Please design the lower seat for a coil spring that presses a robot's drive wheel onto the floor. It sits on the flat top of a swinging aluminium arm, 30 mm wide, and an M6 tapped hole in the arm lies on the spring's axis.

The spring is 28 mm outside and 22.4 mm inside, 134 mm long when free and 94 as fitted. It must stay centred and not bow while the arm tilts 4° either way. Its force reaches about 230 N at the end of travel and never falls to nothing.

Measured from the arm's top, the upper spring guide can come down to 42 mm, so seat and fixing must stay below that. The seat lives in dust and shouldn't need grease. Two go into each robot, 80 a year.

A flange and a spigot do the whole job. The flange is 30 mm across, as wide as the arm, and 4 mm thick, so the 28 mm spring stands fully on it. At 230 N the coil's ring of 222 mm² presses with only 1 MPa, which acetal bears easily. It also lets the coils shift a little without grease as the arm tilts.

The spigot is 21 mm in diameter, 0.7 mm a side inside the spring, and stands 24 mm above the flange to keep the lower coils from bowing. A 6.6 mm bore runs right through for an M6 screw into the arm. With a 1.6 mm washer and a 6 mm screw head, the top comes to 35.6 mm, 6 mm below the upper guide at its lowest.

The piece is round throughout, so it is turned from bar. Half-millimetre lead-ins help the spring over the spigot.

The model, in build123d:

```python
"""Spring seat."""

from build123d import *

CLEAR = {3: 3.4, 4: 4.5, 5: 5.5, 6: 6.6, 8: 9, 10: 11}  # ISO 273 clearance holes
LEAD_IN = 0.5
SPRING_D = 28
SEAT_T, SPIGOT_D, SPIGOT_L = 4, 21, 24


def stepped(start, *steps, bore=False):
    """A turned outline (diameter, z) from steps (diameter, up to z), with a lead-in on every outer corner."""
    points, sign = [], -1 if bore else 1
    for k, (d, end) in enumerate(steps):
        before, after = (steps[j][0] if 0 <= j < len(steps) else None for j in (k - 1, k + 1))
        edge = d - 2 * sign * LEAD_IN
        points += [(edge, start), (d, start + LEAD_IN)] if before is None or sign * (d - before) > 2 * LEAD_IN else [(d, start)]
        points += [(d, end - LEAD_IN), (edge, end)] if after is None or sign * (d - after) > 2 * LEAD_IN else [(d, end)]
        start = end
    return points


SEAT = (stepped(0, (SPRING_D + 2, SEAT_T), (SPIGOT_D, SEAT_T + SPIGOT_L)), stepped(0, (CLEAR[6], SEAT_T + SPIGOT_L), bore=True))


def band(x0, x1, y0, y1, mode=Mode.ADD):
    with Locations(((x0 + x1) / 2, (y0 + y1) / 2)):
        Rectangle(abs(x1 - x0), abs(y1 - y0), mode=mode)


def turn(outside, inside=(), mode=Mode.ADD):
    """Revolves the outlines (diameter, z) about z."""
    back = list(inside)[::-1] or [(0, outside[-1][1]), (0, outside[0][1])]
    with BuildSketch(Plane.XZ) as section:
        Polygon(*[(d / 2, z) for d, z in [*outside, *back]], align=None)
    revolve(section.sketch, Axis.Z, mode=mode)


def groove(d, start, end):
    with BuildSketch(Plane.XZ) as section:
        band(d / 2, d / 2 + 40, start, end)
    revolve(section.sketch, Axis.Z, mode=Mode.SUBTRACT)


def turned(outlines, *grooves):
    with BuildPart() as piece:
        turn(*outlines)
        for cut in grooves:
            groove(*cut)
    return piece.part


result = turned(SEAT)
```
